Four quadcopter arms meet at the middle of the craft and are clamped from above by a deck. This part is the lower jaw of that clamp. We need 5,000 a year.

- Datum: centre of the craft, x right, y forward. The arms leave at 37 degrees either side of the x axis.
- The deck above supports each arm out to 30 mm from the centre; knocks come from above as well as below.
- M3 screws enter from below at (0, 0), (±15.25, ±15.25), (±22.6, ±11.8) and (±14.5, ±26).
- Screw heads of 5.7 mm must pass through at (±10, ±10).
- Each arm brings a moment of 1.4 N m in flight and 7.9 N m in a knock.
- The arms' undersides are 17.5 mm above the ground. 12 mm must stay free below the screw heads, which are 1.65 mm high.
- Wet grass and dust; weight matters.

A jaw that stops short would lengthen the arm's lever whenever the motor is knocked down, because the arm then bears on this plate's edge. So four lobes reach out to 30 mm along the arms, level with the deck above. Between the lobes the outline draws in, to about 18 mm from the centre at the sides and 20.5 mm at front and back, because no arm needs support there.

The plate is 1.5 mm 7075-T6, drilled and routed from sheet. High yield strength matters in so thin a jaw. It leaves 17.5 - 1.5 - 1.65 = 14.35 mm below the screw heads.

Thirteen holes of 3.2 mm take the screws, and four of 6.2 mm pass the heads. The inside corners of the outline have radii of 3 mm, easy for a small cutter. Anodising protects the faces and edges from damp.

The part in build123d (millimetres):

```python
"""Centre plate."""

from build123d import *

PLATE_T = 1.5
M3_CLEAR = 3.2
ACCESS_HOLE = 6.2  # passes an M3 screw's head
STACK = 30.5  # flight controller standard, 30.5 x 30.5, M3; the boards' long screws take the place of these four
SMALL_STACK = 20  # flight controller standard, 20 x 20, M3
CLAMP_X, CLAMP_Y = 22.6, 11.8
POST_X = 14.5
MIDDLE_Y = 26
WAIST_X = 16.3
LOBE_TIP = (28.8, 10.4, 5)
LOBE_Y, LOBE_BLEND = 29.4, 3
THROAT_Y = 20.5
THROAT = [(17.6, LOBE_Y, 2), (13.2, LOBE_Y, 3), (4.7, THROAT_Y, 3)]


def mirrored(corners):
    return [(-x, y, r) for x, y, r in reversed(corners)]


def symmetric(half):
    return half + mirrored([c for c in half if c[0]])


def profile(corners):
    """A polygon with each corner rounded to its radius."""
    with BuildSketch() as sketch:
        Polygon(*[(x, y) for x, y, _ in corners], align=None)
        for x, y, radius in corners:
            if radius:
                fillet(sketch.vertices().sort_by_distance((x, y, 0))[0], radius)
    return sketch.sketch


def pair(x, y):
    return [(-x, y), (x, y)]


def four(x, y):
    return pair(x, -y) + pair(x, y)


UP = (0, 0, 1)
NUT_PLACES = [(0, 0)] + four(STACK / 2, STACK / 2) + four(CLAMP_X, CLAMP_Y)
MIDDLE_POSTS = four(POST_X, MIDDLE_Y)
SMALL_STACK_PLACES = four(SMALL_STACK / 2, SMALL_STACK / 2)
LOBES = [(LOBE_TIP[0], -LOBE_TIP[1], LOBE_TIP[2]), (WAIST_X, 0, LOBE_BLEND), LOBE_TIP]

outline = profile(symmetric([*[(x, -y, r) for x, y, r in reversed(THROAT)], *LOBES, *THROAT]))
with BuildPart() as plate:
    extrude(outline, PLATE_T, dir=UP)
    with Locations(*NUT_PLACES, *MIDDLE_POSTS):
        Hole(M3_CLEAR / 2)
    with Locations(*SMALL_STACK_PLACES):
        Hole(ACCESS_HOLE / 2)

result = plate.part
```
